An overhanging robot arm is joined to its carriage by this part. Datum: the middle of its underside, z up. Below are two pads, 110 mm long in x and 13 mm wide, centred at y = ±56.5, each with M6 threads at x = ±31 and a 5 mm dowel at x = 0 that stands out 6 mm. A fixed cover passes between them, 10 mm lower. On top stands the arm's 12 mm plate, on edge from x = 0 to 12, with M6 threads in its lower edge at y = 0 and ±40, and seats 6 mm deep for 5 mm dowels at y = ±28. In front of it, the arm's body lies flush on the top as far as x = -44. Behind the plate, a brace sends M6 screws down at x = 42, y = 0 and ±40. A cable bracket hangs on the +y side by two M4 screws 24 mm apart. A stall pushes 537 N along x at a tool 423 mm out in -y and 166 mm below the top. Fifty a year.

The push twists the joint with 537 x 0.423 = 227 N m about the vertical and tips it with 537 x 0.166 = 89 N m, so the position is held by dowels and the clamping by screws in two rows. A plain 6061-T6 plate, 110 x 126 x 15 mm, covers both pads and is milled from two sides, then drilled and tapped from a third, the +y edge.

Four M6 screws go down into the pads and three go up into the arm's plate, all with their heads sunk 9 mm and 6 mm of metal beneath. None then meets the cover below or the arm above. The pad dowels enter a round hole and a slot; 113 mm apart, they would carry 2 kN each from the twist. Two reamed holes hold the arm's dowels. The brace's screws find M6 threads through the full 15 mm, 36 mm behind the plate's row. The edge has two M4 threads for the cable bracket.

The model, in CadQuery:

```python
"""Arm foot. Lies on the X carriage's pads and carries the arm plate."""

import cadquery as cq

PITCH = {4: 0.7}
TAP_DRILL = {4: 3.3}
CLEARANCE = {6: 6.6}
COUNTERBORE = {6: 11}
GRIP = 6
WIDTH = 126
# carriage pads
PAD_L, PAD_Y, PAD_PITCH = 110, 56.5, 62
DOWEL = 5
DOWEL_L, DOWEL_GRIP, DOWEL_LEAD_IN = 12, 0.02, 0.3
DOWEL_FLOAT = 1  # the room, each way, that a slot leaves the second dowel of a pair
ARM_FOOT_T = 15
ARM_PLATE_T = 12
ARM_SCREWS = (-40, 0, 40)
ARM_DOWELS = (-28, 28)
BRACE_ROW = 42
X_BRACKET_SCREWS = 24


def reamed(d, deep, spare=1):
    """Cutter for a blind hole that holds a dowel tight, with a lead-in and the drill's point. Its mouth is at the origin and it looks up."""
    drill = (d - 0.2) / 2
    fit = (d - DOWEL_GRIP) / 2
    mouth = d / 2 + DOWEL_LEAD_IN
    return (
        cq.Workplane("XZ")
        .polyline([
            (0, 0),
            (mouth, 0),
            (fit, fit - mouth),
            (fit, -deep),
            (drill, -deep),
            (drill, -deep - spare),
            (0, -deep - spare - 0.6 * drill),
        ])
        .close()
        .revolve(360, (0, 0), (0, 1))
    )


def tapped(m, deep):
    """Cutter for a blind tapped hole with the drill's point. Its mouth is at the origin and it looks back."""
    drill = TAP_DRILL[m] / 2
    bottom = deep + 3 * PITCH[m]
    return (
        cq.Workplane("XY")
        .polyline([
            (0, 0),
            (m / 2, 0),
            (m / 2, -deep),
            (drill, -deep),
            (drill, -bottom),
            (0, -bottom - 0.6 * drill),
        ])
        .close()
        .revolve(360, (0, 0), (0, 1))
    )


plate_x = ARM_PLATE_T / 2
foot = (
    cq.Workplane("XY")
    .rect(PAD_L, WIDTH)
    .extrude(ARM_FOOT_T)
    .edges("|Z")
    .fillet(3)
)

# screws down into the pads, and tapped holes for the brace
foot = (
    foot.faces(">Z")
    .workplane(origin=(0, 0, 0))
    .rarray(PAD_PITCH, 2 * PAD_Y, 2, 2)
    .cboreHole(CLEARANCE[6], COUNTERBORE[6], ARM_FOOT_T - GRIP)
)
foot = (
    foot.faces(">Z")
    .workplane(origin=(0, 0, 0))
    .pushPoints([(BRACE_ROW, y) for y in ARM_SCREWS])
    .hole(6)
)

# screws up into the arm plate
foot = (
    foot.faces("<Z")
    .workplane(origin=(0, 0, 0))
    .pushPoints([(plate_x, y) for y in ARM_SCREWS])
    .cboreHole(CLEARANCE[6], COUNTERBORE[6], ARM_FOOT_T - GRIP)
)

# slips over two dowels: a reamed hole locates the piece, and a slot keeps it from turning
foot = (
    foot.faces("<Z")
    .workplane(origin=(0, -PAD_Y, 0))
    .cskHole(DOWEL, DOWEL + 2 * DOWEL_LEAD_IN, 90)
)
slot = (
    cq.Workplane("XY", origin=(0, PAD_Y, 0))
    .slot2D(DOWEL + 2 * DOWEL_FLOAT, DOWEL, 90)
    .extrude(ARM_FOOT_T)
)
foot = (
    foot.cut(slot)
    .edges(cq.selectors.BoxSelector((-4, PAD_Y - 4.5, -1), (4, PAD_Y + 4.5, 1)))
    .chamfer(DOWEL_LEAD_IN)
)

# dowels of the arm plate
for y in ARM_DOWELS:
    foot = foot.cut(reamed(DOWEL, DOWEL_L / 2).translate((plate_x, y, ARM_FOOT_T)))

# screws of the X bracket
for x in (-X_BRACKET_SCREWS / 2, X_BRACKET_SCREWS / 2):
    foot = foot.cut(tapped(4, 7.5).translate((x, WIDTH / 2, ARM_FOOT_T / 2)))

result = foot
```
